- Holds a magnetic guard switch facing a magnet on a removable front cover, so that the machine stops when the cover comes off.
- Datum: the lower of two M4 threads in the outer face of a vertical side plate; the second is 16 mm above it.
- Switch: 50 x 13 x 13 mm, two M4 threads in its back, 38 mm apart. It faces forward, with its back 53.4 mm in front of the datum, its centre 37 mm below it and 25 mm inboard of the plate's outer face. Its two leads leave at its outboard end and go up through the slot in the housing floor.
- A housing floor lies 24 mm below the datum. Its slot runs from 13 mm outboard to 39 mm inboard of the plate's face and ends 16 mm behind the datum. The front housing closes the slot 15 mm in front of the datum; its underside lies 29 mm below the datum.
- Motor vibration; the switch weighs little.
- 400 a year.

The switch sits below the plate, forward and inboard of the screws, so the bracket has to reach down through the slot, forward, and then inboard. One flat blank of 2 mm steel with a single fold does all three; it is zinc-plated.

A 22 mm wide leg hangs on the two screws and passes the housing floor. From its foot a strip 13 mm high, the same as the switch, runs forward about 64 mm in all and then folds inboard behind the switch's back. The strip stays below the floor, and 1.5 mm below the front housing, so the slot only has to pass the leg and the switch's leads.

The outer switch hole comes within 2 mm of the bend's start, where a hole cut in the flat would be pulled out of shape. So all the 4.5 mm holes are drilled after folding. They give the M4 screws 0.5 mm of play for lining the switch up with its magnet.

The model, in FreeCAD:

```python
"""Interlock bracket.

The origin lies 119 mm inboard of the datum, 22 mm in front of it and 56 mm above it;
x runs inboard from the plate, y to the rear and z up.
"""

import math

import FreeCAD as App
import Part
from FreeCAD import Vector

CLEAR = {4: 4.5, 5: 5.5, 6: 6.6, 8: 9}
SHEET = 2
KNEE_Z = 418
SHELL_WALL = 3.6
COLLAR_Y = -66
HEAD_Z = 1203
PLATE_X = 107
PLATE_T = 12
PLATE_OUT = PLATE_X + PLATE_T
GUARD, GUARD_AT, GUARD_GAP, GUARD_SCREWS = (50, 13, 13), (-94, 692), 5, 38
GUARD_Y, GUARD_Z = COLLAR_Y + SHELL_WALL + 2 * GUARD[2] + GUARD_GAP, GUARD_AT[1] + KNEE_Z - HEAD_Z
INTERLOCK_SCREWS = ((22, -56), (22, -40))

x, (y, top) = -PLATE_OUT - SHEET / 2, INTERLOCK_SCREWS[1]
outer, inner = x - SHEET / 2, x + SHEET / 2
end = GUARD_AT[0] + GUARD[0] / 2


def upright_edges(shape, px, py):
    return [
        e for e in shape.Edges
        if all(math.hypot(v.X - px, v.Y - py) < 1e-4 for v in e.Vertexes)
    ]


# The folded strip
points = [
    (outer, y + 11),
    (outer, GUARD_Y),
    (end, GUARD_Y),
    (end, GUARD_Y + SHEET),
    (inner, GUARD_Y + SHEET),
    (inner, y + 11),
]
outline = Part.makePolygon([Vector(px, py, GUARD_Z - GUARD[1] / 2) for px, py in points + points[:1]])
bracket = Part.Face(outline).extrude(Vector(0, 0, GUARD[1]))
bracket = bracket.makeFillet(2 * SHEET, upright_edges(bracket, outer, GUARD_Y))
bracket = bracket.makeFillet(SHEET, upright_edges(bracket, inner, GUARD_Y + SHEET))

# The leg that hangs on the side plate
tab = Part.makeBox(SHEET, 22, top + 8 - GUARD_Z, Vector(outer, y - 11, GUARD_Z))
bracket = bracket.fuse(tab).removeSplitter()

# Screw holes
interlock_holes = [
    Part.makeCylinder(CLEAR[4] / 2, 2 * SHEET, Vector(x - SHEET, hole_y, hole_z), Vector(1, 0, 0))
    for hole_y, hole_z in INTERLOCK_SCREWS
]
guard_holes = [
    Part.makeCylinder(
        CLEAR[4] / 2,
        2 * SHEET,
        Vector(GUARD_AT[0] + side * GUARD_SCREWS / 2, GUARD_Y - SHEET / 2, GUARD_Z),
        Vector(0, 1, 0),
    )
    for side in (-1, 1)
]
for hole in interlock_holes + guard_holes:
    bracket = bracket.cut(hole)

result = bracket
Part.show(result)
```
